- Job: keeps a wave spring pressed on the outer ring of a ball bearing, inside the aluminium barrel at the knob end of a stage screw.
- Datum: a flat shoulder in the barrel; distances run outward toward the knob.
- The barrel has an M26x1 thread from 2 to 9 mm.
- The spring, 17 mm inside and 22 mm outside, lies just inward of the shoulder. It gives the wanted 100 N when it is 3 mm high, which is the distance from bearing to shoulder.
- Turning parts in the middle: a lock nut, 15 mm over its corners, up to 1 mm; then a 12.5 mm hub. At 10 mm a clutch body of 24 mm begins.
- The ring goes in after the screw, so its tool must pass over the screw's 6 mm end, which reaches out to 27 mm.
- Load: 100 N along the axis, an estimated 130 N when the stage meets an obstacle.
- Yearly need: 120.

The bearing preload should not depend on the fitter's feel. The ring is therefore screwed tight against the barrel's shoulder, and the barrel's own depth sets the spring to 3 mm and 100 N.

It is turned and threaded on the bar, then parted off. Brass suits the aluminium barrel: an aluminium ring in an aluminium thread could seize.

The 17 mm bore equals the spring's inside diameter, so the spring is backed over its full width. It also clears the corners of the turning lock nut by 1 mm all round.

The ring is 8 mm thick. The first 2 mm lie in the barrel's thread relief, which leaves 6 mm of engaged thread, and 2 mm stay free to the clutch body. A slot 2 mm wide and 1.5 mm deep crosses the outer face. The bore divides it into two notches, so a forked or tubular spanner can drive the ring with the screw standing through it.

CAD program (build123d, mm):

```python
"""Bearing ring."""

from build123d import *

def both(half):
    return -half, half


RING_D = 26
RING_T = 8
CUT = Mode.SUBTRACT


def block(x, y, z, mode=Mode.ADD):
    with Locations((min(x), min(y), min(z))):
        Box(*(abs(b - a) for a, b in (x, y, z)), align=Align.MIN, mode=mode)


def turned(*corners, mode=Mode.ADD):
    """A half section of (diameter, z) corners, revolved about z; a third number rounds that corner."""
    with BuildSketch(Plane.XZ) as section:
        Polygon(*[(c[0] / 2, c[1]) for c in corners], align=None)
        for d, z, radius in (c for c in corners if len(c) == 3):
            fillet(section.vertices().sort_by_distance((d / 2, z, 0))[0], radius)
    revolve(section.sketch, Axis.Z, mode=mode)


def sleeve(bore, d, span, mode=Mode.ADD):
    turned((bore, span[0]), (d, span[0]), (d, span[1]), (bore, span[1]), mode=mode)


with BuildPart() as ring:
    sleeve(17, RING_D, (0, RING_T))
    block(both(RING_D), both(1), (RING_T - 1.5, RING_T), CUT)

result = ring.part
```
